- Main beam of a crane-hung vacuum lifter. It also stores the vacuum: at least 20 litres.
- Datum: mid-length, on the axis; x along the beam, z up.
- A lifting head is welded and bolted on between x = -230 and +230.
- Four sleeves, made to suit the beam's outside, slide on it by hand. Each hangs 2.7 kN on it, at up to x = ±1152 and ±1412. Twice the load may leave no set.
- M10 stop screws stand on top at x = ±1480, with nuts inside.
- End plates close the tank at x = ±1454.
- A suction boss (pilot 24.8 mm) sits on the -y flank at x = -195, 15 mm below the axis. A drain boss (pilot 17.8 mm) sits underneath at x = 120.
- Room: 124 mm between the arms' inner ends, shared with the sleeves.
- Dry hall. The zinc bath takes 2 m. 60 a year.

The beam must bend little, guide sleeves without letting them turn, and hold air. Square tube does all three, and needs only sawing and drilling.

I choose 100 x 100 x 5 mm in S355. The weakest section is at the drain hole, where 6.4 kN m on 47.6 cm³ gives 135 MPa. Doubled, this stays below the 355 MPa yield. An 80 mm tube of the same wall would reach about 460 MPa at double load, and would hold only some 14 litres. This one holds 23.5.

The length of 3000 mm leaves 20 mm beyond each stop screw. The screws' 10.5 mm holes lie outside the end plates, so they don't leak. The boss holes are 25 and 18 mm, 0.2 mm over the pilots, and are drilled in a jig. The beam is too long for the bath, so it is sprayed with zinc silicate after welding.

CAD program (build123d, mm):

```python
"""Beam."""

from collections import namedtuple
from build123d import *

PX = (1, 0, 0)
PY = (0, 1, 0)
UP = (0, 0, 1)
DOWN = (0, 0, -1)
ON_BASE = (Align.CENTER, Align.CENTER, Align.MIN)
SIDES = (-1, 1)
Thread = namedtuple("Thread", "d pitch drill")
G14 = Thread(13.16, 1.337, 11.8)
G12 = Thread(20.96, 1.814, 19)
Bore = namedtuple("Bore", "at along d depth thread length blind", defaults=(None, 0, False))
BEAM_LENGTH = 3000
BEAM = 100
BEAM_R = 10
BEAM_WALL = 5
BEAM_STOP_X = 1480
TANK_PORT_X, TANK_PORT_Z = 195, -15
DRAIN_X = 120
Boss = namedtuple("Boss", "d height hole thread")
TANK_BOSS = Boss(32, 16, 25, G12)
PORT_BOSS = Boss(25, 14, 18, G14)
BEAM_HOLES = [
    *[Bore((s * BEAM_STOP_X, 0, BEAM / 2), DOWN, 10.5, BEAM_WALL) for s in SIDES],
    Bore((-TANK_PORT_X, -BEAM / 2, TANK_PORT_Z), PY, TANK_BOSS.hole, BEAM_WALL),
    Bore((DRAIN_X, 0, -BEAM / 2), UP, PORT_BOSS.hole, BEAM_WALL),
]


def facing(at, way, x_dir=None):
    """Places a piece with its z along way."""
    return Plane(at, x_dir=x_dir or (PY if way[0] else PX), z_dir=way).location


def rod(d, at, way, length, mode=Mode.ADD):
    with Locations(facing(at, way)):
        Cylinder(d / 2, length, align=ON_BASE, mode=mode)


def rounded(width, height, radius, plane=Plane.XY, wall=0):
    """A rectangle with round corners; with a wall, the section of a tube."""
    with BuildSketch(plane) as sketch:
        RectangleRounded(width, height, radius)
        if wall:
            RectangleRounded(width - 2 * wall, height - 2 * wall, radius - wall, mode=Mode.SUBTRACT)
    return sketch.sketch


def drill(holes):
    """Cuts the holes; a blind one ends in the point of a 118 degree drill."""
    for hole in holes:
        rod(hole.d, hole.at, hole.along, hole.depth, Mode.SUBTRACT)
        if hole.blind:
            with Locations(facing(Vector(hole.at) + Vector(hole.along) * hole.depth, hole.along)):
                Cone(hole.d / 2, 0, 0.3 * hole.d, align=ON_BASE, mode=Mode.SUBTRACT)
        if hole.thread:
            rod(hole.thread.d, hole.at, hole.along, hole.length, Mode.SUBTRACT)


with BuildPart() as beam:
    extrude(rounded(BEAM, BEAM, BEAM_R, Plane.YZ, BEAM_WALL), BEAM_LENGTH / 2, both=True)
    drill(BEAM_HOLES)

result = beam.part
```
